Gas enters a plasma chamber through its door. The part wanted here leads it through the door and also carries the two hand valves in front. Distances are from the door's front face.

- The door is 12 mm thick, with an M10 x 1 thread right through. Nothing may stand out behind it.
- Round the thread, the front face has a groove of 12 mm bore and 16 mm outside for a 1.5 mm O-ring.
- The valve takes a 6 mm tube in a twin-ferrule joint. The tube must end 21 mm out; the joint's nut comes back to 6.5 mm.
- Worst load: a hand pushes down with 25 N on a knob 32 mm out and 56 mm to the left, seen from the front.
- It is fitted before the valves, with the door's back accessible.
- It passes air, argon or oxygen, with vacuum inside; no paint, zinc or common grease.
- Yearly number: 300.

Plug and tube are one turned piece of 316, so there is no joint between them to leak or loosen, and the steel needs no coating against oxygen.

The push on the knob governs the tube, which is 6 mm outside with a 3 mm bore. Where it leaves the boss, bending is 25 x 27 / 19.9 = 34 MPa and torsion 25 x 56 / 39.8 = 35 MPa. Together they make about 70 MPa, well below the steel's yield.

The same push turns the plug with 25 x 0.056 = 1.4 N m in the loosening direction, so it must be tightened harder than that. A 5 mm hexagon socket in its rear end takes a key from behind the door, and no tool touches the tube that the ferrules seal on.

The boss is 17 mm across and covers the 16 mm groove. At 5 mm thick it stays 1.5 clear of the nut. A relief under it lets the thread run home, and the 11.5 mm plug ends 0.5 short of the door's back.

The model, in CadQuery:

```python
"""Door port."""

import math

import cadquery as cq

FINE, THREAD_CHAMFER = 1, 0.7  # pitch and lead-in of the fittings' threads
RELIEF = 2
RELIEF_UNDER = 1.4
PLUG_THREAD = 10
DOOR_T = 12
DOOR_GAP = 12  # from the panel to the door's back
DOOR_FACE_Y = -DOOR_GAP - DOOR_T
BOSS_D, BOSS_T = 17, 5
PLUG_L, PLUG_KEY, PLUG_KEY_L, PLUG_PILOT, PLUG_PILOT_L = DOOR_T - 0.5, 5, 4.5, 5.1, 6
TUBE_D = 6
TUBE_BORE = 3
TUBE_SOCKET = 8
VALVE_Y = -56
BALL_REACH = 19  # from the ball's centre to each mouth
STUB_L = DOOR_FACE_Y - VALVE_Y - BALL_REACH + TUBE_SOCKET  # the door port's tube end


def relief(d, pitch, low, high):
    """The groove in which an outside thread ends."""
    return (
        cq.Workplane("XY", origin=(0, 0, low))
        .circle(d / 2)
        .circle(d / 2 - RELIEF_UNDER * pitch / 2)
        .extrude(high - low)
    )


def hex_socket(flats, z, depth):
    return (
        cq.Workplane("XY", origin=(0, 0, z))
        .polygon(6, flats / math.cos(math.pi / 6))
        .extrude(depth)
    )


def bore(d, z, depth):
    """A flat-bottomed hole, up from z."""
    return cq.Workplane("XY", origin=(0, 0, z)).circle(d / 2).extrude(depth)


port = (
    cq.Workplane("XY")
    .circle(BOSS_D / 2)
    .extrude(BOSS_T)
    .union(cq.Workplane("XY").circle(PLUG_THREAD / 2).extrude(-PLUG_L))
    .faces("<Z or >Z")
    .edges()
    .chamfer(THREAD_CHAMFER)
    .cut(relief(PLUG_THREAD, FINE, -RELIEF, 0))
    .union(cq.Workplane("XY").circle(TUBE_D / 2).extrude(STUB_L))  # 6 mm tube end
    .cut(bore(TUBE_BORE, -PLUG_L, STUB_L + PLUG_L))
    .cut(bore(PLUG_PILOT, -PLUG_L, PLUG_PILOT_L))
    .cut(hex_socket(PLUG_KEY, -PLUG_L, PLUG_KEY_L))  # tightened from the door's back
)

result = port
```
